Front side plate of a twin-belt conveyor for wrapped biscuits. Datum: lane middle, at shaft height; shafts at x ±690 mm.
- Bearing plates: M8 screws 103 and 163 mm inward of each shaft, at heights ±30. They slide 20 mm inward and 5 mm outward.
- Three cross plates, 154 mm long, 96 mm high and 8 mm thick, weld between the sides, centred at x -4 and ±411.
- Upper wear strip: underside at height 67, M4 screws 69 mm from the middle at x 0, ±295, ±590.
- Guide-rail brackets: M6 at x -110 and 333, height 51.
- Returning pockets reach 64 mm sideways and 101.5 mm down; their ears, 78.5 mm down, reach 72 mm sideways. A strip 23 mm wide under the ears, 68 to 91 mm out, has M4 screws at x ±200, 84 mm out. Beyond x ±400 it reaches only 80 mm out.
- Supports: height -97, M6 at x ±452, 87 mm out.
- Two motor cables, 6 and 5 mm, run to each end, away from the belts.
- Belt pull: 0.85 kN at each end. Wiped down. 30 a year.

One folded sheet can be wall, strip seat and foot together. I use 3 mm 304, laser cut and bent, then drilled and tapped.

The upper edge turns inward as an 18 mm lip for the wear strip. The wall stands 80 mm from the middle, so its inner face meets the 154 mm cross plates. Lower down it kicks out by 22 mm. Without that, the return strip would not fit beside the pockets. A 24 mm foot then turns inward to carry the strip, take the supports' screws and form a channel for the cables. Holes of 9 mm let the cables up into it, and a clip hole near each end holds them there.

The bearing plates' slots have 25 mm of travel. The plate is 1,226 mm long and stops 77 mm short of each shaft. Two windows of 300 x 68 mm lie between the cross plates. Belt pull is small: 850 N over some 400 mm² beside a window is about 2 MPa.

The model, in FreeCAD:

```python
"""Packet side."""

import math
import FreeCAD as App
import Part
from FreeCAD import Vector

CLEAR = {3: 3.4, 4: 4.5, 5: 5.5, 6: 6.6, 8: 9, 10: 11, 12: 13.5}
DECK = 558
FOOT_GROMMET = 9
BEARER_X = 452
BEARER_H = 50
PAD_T = 8
LANE_Z = 713
PACKET_SPAN = 1380
LANE_HALF, SIDE_T, SIDE_R, SIDE_SHORT = 80, 3, 4, 77
SIDE_TOP, SIDE_KINK, SIDE_KICK, SIDE_LIP, SIDE_FOOT = 67, -58, 22, 18, 24
SIDE_LOW = DECK + BEARER_H + PAD_T - LANE_Z
FOOT_SCREW_Y = 87
CLIP_X = 595
DROP_XS = (506, 526)
WINDOW_L, WINDOW_H = 300, 68
PACKET_WINDOWS = (-252, 252)
PACKET_BRACKETS = (110, 333)
BRACKET_Z = 51
PACKET_STRIP_SCREWS = (-590, -295, 0, 295, 590)
STRIP_SCREW_Y = 69
RETURN_SCREW = 200
PACKET_RETURNS = [(0, 84)]
TAKEUP_XS, TAKEUP_Z, TAKEUP_IN, TAKEUP_OUT = (103, 163), 30, 20, 5
PX = Vector(1, 0, 0)
PY = Vector(0, 1, 0)
UP = Vector(0, 0, 1)
DOWN = Vector(0, 0, -1)


def both(values):
    return sorted(s * v for v in values for s in (-1, 1))


def outline(corners):
    """A face through corners (point, radius), each rounded by its radius."""
    spots, runs = [p for p, r in corners], []
    for k, (p, r) in enumerate(corners):
        u = (spots[k - 1] - p).normalize()
        v = (spots[(k + 1) % len(spots)] - p).normalize()
        half = u.getAngle(v) / 2
        back = r / math.tan(half)
        middle = p + (u + v).normalize() * (r / math.sin(half) - r)
        runs.append((p + u * back, middle, p + v * back, r))
    edges = []
    for (a, middle, b, r), following in zip(runs, runs[1:] + runs[:1]):
        if r:
            edges.append(Part.Arc(a, middle, b).toShape())
        edges.append(Part.LineSegment(b, following[0]).toShape())
    return Part.Face(Part.Wire(edges))


def folded(line, t, r):
    """The (y, z) section of a bent sheet: line is one of its faces, the metal lies to its left, r is the inside radius."""
    spots = [Vector(0, y, z) for y, z in line]
    lefts = [PX.cross((b - a).normalize()) for a, b in zip(spots, spots[1:])]
    near, far = [], []
    for p, a, b in zip(spots, lefts[:1] + lefts, lefts + lefts[-1:]):
        turn, q = a.cross(b).x, p + (a + b) * (t / (1 + a.dot(b)))
        radii = (0, 0) if abs(turn) < 1e-6 else (r + t, r) if turn > 0 else (r, r + t)
        near.append((p, radii[0]))
        far.append((q, radii[1]))
    return outline(near + far[::-1])


def slot(x, z, run, width):
    """A cutter through the web for a slot along X, with run between the centres of its ends."""
    a, r, y = run / 2, width / 2, -LANE_HALF
    edges = [
        Part.LineSegment(Vector(x - a, y, z - r), Vector(x + a, y, z - r)).toShape(),
        Part.Arc(Vector(x + a, y, z - r), Vector(x + a + r, y, z), Vector(x + a, y, z + r)).toShape(),
        Part.LineSegment(Vector(x + a, y, z + r), Vector(x - a, y, z + r)).toShape(),
        Part.Arc(Vector(x - a, y, z + r), Vector(x - a - r, y, z), Vector(x - a, y, z - r)).toShape(),
    ]
    return Part.Face(Part.Wire(edges)).extrude(PY * SIDE_T)


def hole(d, x, y, z, way):
    """A cutter through the sheet, from a point on its face along way."""
    return Part.makeCylinder(d / 2, SIDE_T, Vector(x, y, z), way)


def return_screws(strips):
    return [(x + u, -y) for x, y in strips for u in both([RETURN_SCREW])]


def side_plate(span, windows, brackets, strip_screws, returns, feet, foot_holes=()):
    """The front side of a lane, in the lane's frame: Y points to the rear and Z up. The holes for cables are (diameter, places)."""
    half, out = span / 2 - SIDE_SHORT, -LANE_HALF - SIDE_KICK
    section = [
        (SIDE_LIP - LANE_HALF, SIDE_TOP),
        (-LANE_HALF, SIDE_TOP),
        (-LANE_HALF, SIDE_KINK),
        (out, SIDE_KINK - SIDE_KICK),
        (out, SIDE_LOW),
        (out + SIDE_FOOT, SIDE_LOW),
    ]
    side = folded(section, SIDE_T, SIDE_R).translated(PX * -half).extrude(PX * (2 * half))

    cutters = [slot(x, 1, WINDOW_L - WINDOW_H, WINDOW_H) for x in windows]
    for x in both([span / 2 - x + (TAKEUP_OUT - TAKEUP_IN) / 2 for x in TAKEUP_XS]):
        for z in both([TAKEUP_Z]):
            cutters.append(slot(x, z, TAKEUP_IN + TAKEUP_OUT, CLEAR[8]))
    for x in both(brackets):
        cutters.append(hole(CLEAR[6], x, -LANE_HALF, BRACKET_Z, PY))
    for x in strip_screws:
        cutters.append(hole(4, x, -STRIP_SCREW_Y, SIDE_TOP, DOWN))
    for d, xs in [(CLEAR[6], feet), *foot_holes]:
        for x in both(xs):
            cutters.append(hole(d, x, -FOOT_SCREW_Y, SIDE_LOW, UP))
    for x, y in return_screws(returns):
        cutters.append(hole(CLEAR[5], x, y, SIDE_LOW, UP))  # leaves a return strip room to grow
    return side.cut(cutters)


result = side_plate(
    PACKET_SPAN,
    PACKET_WINDOWS,
    PACKET_BRACKETS,
    PACKET_STRIP_SCREWS,
    PACKET_RETURNS,
    [BEARER_X],
    foot_holes=[(CLEAR[4], [CLIP_X]), (FOOT_GROMMET, DROP_XS)],
)
Part.show(result)
```
